- Gives the fixed part of a black plastic lid a metal face to match a steel hob, and hides the four screws that hold the lid.
- Datum: the lid's centre, front towards the user.
- Lid's top face: radius 47.1 mm, its outer edge rounded by 1 mm; it is cut off straight 17 mm before the centre.
- A notch for a moving flap enters from the front, 28.8 mm wide, ending 1.8 mm behind the centre.
- Screw pockets, 6.2 mm across: 27.7 mm to each side and 3 mm before the centre; 32.5 mm to each side and 20.8 mm behind it.
- It lies flush in a recess and is bonded; cloths and fingers pass over it daily.
- 30,000 a year.

Brushed stainless, 0.5 mm thick, stands daily wiping without a coating and needs only a shallow recess. At this number it is blanked in one stroke from strip that is already brushed, with the burr on the underside.

The outline follows the lid at a small distance: radius 45 mm and a front edge 15 mm before the centre, so about 2 mm of plastic frames the metal and protects its edge. Round the flap's notch the cut-out is 32 mm wide and ends 6.5 mm behind the centre, which leaves 1.6 mm at each side for the plastic and the gap round the sheet.

The screw pockets reach at most 41.7 mm from the centre and come no nearer than 24.6 mm to the middle line, so the sheet covers all four. All corners are rounded to 1.5 mm, to spare the punch and the user's fingers.

CAD program (OpenSCAD, mm):

```openscad
// Lid inlay.

$fn = 96;

SHEET = 0.5;
SEAM_Y = -17.7;
SEAM = 1.3;
INLAY_R = 45;
INLAY_EDGE = 2;
TAIL_X = 14;
TROUGH_END = 4.5;

chord_y = SEAM_Y + SEAM / 2 + INLAY_EDGE;
notch_x = TAIL_X + INLAY_EDGE;
notch_y = TROUGH_END + INLAY_EDGE;

corner_r = 1.5;
eps = 0.01;

module outline() {
    difference() {
        circle(r = INLAY_R, $fn = 360);

        // straight edge along the seam
        translate([-INLAY_R - eps, -INLAY_R - eps])
            square([2 * (INLAY_R + eps), chord_y + INLAY_R + eps]);

        // notch around the tail
        translate([-notch_x, chord_y - eps])
            square([2 * notch_x, notch_y - chord_y + eps]);
    }
}

// Rounds the outer corners first, then the inner ones.
module rounded(r) {
    offset(r = -r) offset(delta = r)
        offset(r = r) offset(delta = -r)
            children();
}

linear_extrude(height = SHEET)
    rounded(corner_r)
        outline();
```
